Please design the fixed axle for a free-running track wheel. It sticks out from one side of a small robot's frame and has no support at its outer end.

Datum is the outer face of the frame beam, which is 4 mm thick and has a 4.2 mm hole. There is room for an M4 lock nut behind it. Outside, a nylon spacer of 7.2 mm diameter fills the first 11.3 mm. You may have it hollowed, but it must not be clamped. Two ball bearings of 4 mm bore sit at 11.3 to 14.3 mm and 23.5 to 26.5 mm. A retaining collar follows up to 33 mm, with an M3 set screw at 30 mm.

A jammed track pulls the wheel with 30 N, centred at 18.9 mm. Pupils fit the axle with a spanner and a screwdriver. Yearly need: 20,000.

A nut that squeezed the nylon would work loose as the nylon creeps. So the axle has its own shoulder, 5.6 mm across and 2 mm long, which the lock nut draws against the beam. It hides in a recess of the spacer.

Cold heading forms the shoulder on 304 wire with little waste, and the M4 thread is rolled over 8.5 mm. The bearings' seat is ground to 3.98 mm so that they slide on by hand.

Bending is worst just outside the shoulder: 30 x 16.9 = 507 N mm, or 82 MPa on 3.98 mm. The steel yields at about 205 MPa. At the beam, the shoulder's 2.8 mm radius needs about 200 N of clamping to stay seated, which an M4 nut gives easily.

A flat 3.4 mm long is milled under the set screw. A slot 0.8 mm wide in the outer end lets a screwdriver hold the axle against the lock nut's drag.

The part in CadQuery (millimetres):

```python
"""Axle. z = 0 is the threaded end; the flat faces +y."""

import cadquery as cq

M4 = 4
WHEEL_SEAT = 7
BEAM_T = 4
CROSS_L = 102
SHAFT_D = 3.98
SHAFT_FLAT = 1.5
BEARING_FLANGE = 0.6
SPACER_L = 11.3
SHOULDER_D = 5.6
SHOULDER_L = 2
NOSE_L = 0.5
COLLAR_L = 6.5
AXLE_L, AXLE_END = 43, 0.5
AXLE_FLAT_L = 3.4  # seats the collar's set screw
AXLE_SLOT_W, AXLE_SLOT_DEEP = 0.8, 0.9  # a screwdriver holds the axle against its lock nut
CHAMFER = 0.3
BEAM_X = CROSS_L / 2
WHEEL_X = BEAM_X + BEAM_T + SPACER_L + BEARING_FLANGE + WHEEL_SEAT
COLLAR_X = WHEEL_X + WHEEL_SEAT + BEARING_FLANGE
SHOULDER_Z = AXLE_L - (COLLAR_X + COLLAR_L - BEAM_X - BEAM_T)
COLLAR_SET_Z = (COLLAR_L + NOSE_L) / 2
AXLE_FLAT_Z = AXLE_L - COLLAR_L + COLLAR_SET_Z

thread, journal = M4 / 2, SHAFT_D / 2
shoulder, top = SHOULDER_D / 2, SHOULDER_Z + SHOULDER_L
axle_profile = [
    (0, 0),
    (thread - AXLE_END, 0),
    (thread, AXLE_END),
    (thread, SHOULDER_Z),
    (shoulder, SHOULDER_Z),
    (shoulder, top - CHAMFER),
    (shoulder - CHAMFER, top),
    (journal, top),
    (journal, AXLE_L - AXLE_END),
    (journal - AXLE_END, AXLE_L),
    (0, AXLE_L),
]

flat = cq.Workplane("XY").box(M4, M4, AXLE_FLAT_L).translate((0, SHAFT_FLAT + M4 / 2, AXLE_FLAT_Z))
slot = (
    cq.Workplane("XY", origin=(0, 0, AXLE_L))
    .rect(2 * M4, AXLE_SLOT_W)
    .extrude(-AXLE_SLOT_DEEP)
)

axle = (
    cq.Workplane("XZ")
    .polyline(axle_profile)
    .close()
    .revolve(360, (0, 0, 0), (0, 1, 0))
    .cut(flat)
    .cut(slot)
)

result = axle
```
